- Moves a spinning gear 1.2 mm along its axis, to change the ratio of a finger drive; 30 a year.
- Datum: the rear face of the front plate, z = 0, with the shifting motor toward +z. Positions are for the forward end of the stroke, in mm.
- Front plate: a square pocket, 4.46 across, corners R1.3, 2.5 deep. Its floor is the forward stop.
- Lead screw: M2, threaded from z = −1.6 to 2.1, up to 90 N.
- Guide: a fixed 2 mm pin on the axis, ending at z = −3.5, with a shoulder at −7.2.
- Gear: it turns on two ball bearings, 3 × 7 × 2, from z = −5.6 to −1.6. Its teeth push sideways with 160 N. Its hub has a 6 mm bore from there to z = −0.2.
- The thread must see no side load, and the carrier may not turn.

Side load and shifting force are kept apart by guiding the carrier at both ends. Its rear bore, 2.03 mm, slides on the fixed pin. Its front is a 4.4 mm square head in the plate's pocket, which also stops it from turning. At the rear end of the stroke the head is still 1.3 mm deep in the pocket.

Between them lies a 2.98 mm journal, on which the bearings are bonded, and a 3.8 mm shoulder that touches only their inner rings. The wall round the pin is under 0.5 mm. That is the price of putting a 2 mm guide inside a 3 mm bearing.

The M2 thread is 4.5 mm long. At least 2.9 mm of it stays on the screw, about seven turns.

Phosphor bronze slides well on the steel pin and screw. The body is turned, and the head then milled square with R1.3 corners to suit the pocket.

CAD program (build123d, mm):

```python
"""Carrier. It slides on the fixed pin and in the front plate, so that the thread takes no side load. The brief's datum, the front plate's rear face, lies at z = 14.5 here."""

from build123d import *

R683 = (3, 7, 2)
PIN_D = 2
RUNNING = 0.03
SLIP = 0.02
BONDED_JOURNAL_D = R683[0] - SLIP
LEAD_IN = 0.3
EDGE = 0.15
SHOULDER_D = 3.8
DOG_BEARING_Z = 8.9
CARRIER_Z, CARRIER_NUT_Z, CARRIER_HEAD_Z, CARRIER_END = 8.8, 12.5, 14.4, 17
CARRIER_HEAD = 4.4
CARRIER_HEAD_R = 1.3
CARRIER_BLANK_D = 5.3
SUBTRACT = dict(mode=Mode.SUBTRACT)


def corners(*points):
    """A polygon whose corners (x, y, r) are rounded by r."""
    with BuildSketch() as sketch:
        Polygon(*[p[:2] for p in points], align=None)
        for p in points:
            if len(p) > 2 and p[2]:
                fillet(sketch.vertices().sort_by_distance((p[0], p[1], 0))[0], p[2])
    return sketch.sketch


def patch(x0, x1, y0, y1, r=0):
    return corners((x0, y0, r), (x1, y0, r), (x1, y1, r), (x0, y1, r))


def circles(d, *points):
    with BuildSketch() as sketch:
        with Locations(*points):
            Circle(d / 2)
    return sketch.sketch


def turned(*profile):
    """A body of revolution about Z from points (diameter, z)."""
    with BuildPart() as body:
        with BuildSketch(Plane.XZ):
            Polygon(*[(d / 2, z) for d, z in profile], align=None)
        revolve(axis=Axis.Z)
    return body.part


def carrier_head(more=0):
    half = (CARRIER_HEAD + more) / 2
    return patch(-half, half, -half, half, CARRIER_HEAD_R)


DOG_GEAR_LIP = DOG_BEARING_Z + 2 * R683[2]


def carrier_profile():
    d = BONDED_JOURNAL_D
    return (d - 2 * EDGE, CARRIER_Z), (d, CARRIER_Z + EDGE), (d, DOG_GEAR_LIP), (SHOULDER_D, DOG_GEAR_LIP), (SHOULDER_D, CARRIER_HEAD_Z), (CARRIER_BLANK_D, CARRIER_HEAD_Z)


with BuildPart() as carrier:
    add(turned((0, CARRIER_Z), *carrier_profile(), (CARRIER_BLANK_D, CARRIER_END - LEAD_IN), (CARRIER_BLANK_D - 2 * LEAD_IN, CARRIER_END), (0, CARRIER_END)))
    extrude(carrier_head(), CARRIER_END, mode=Mode.INTERSECT)
    extrude(circles(2, (0, 0)), CARRIER_END, **SUBTRACT)
    extrude(circles(PIN_D + RUNNING, (0, 0)), CARRIER_NUT_Z, **SUBTRACT)

result = carrier.part
```
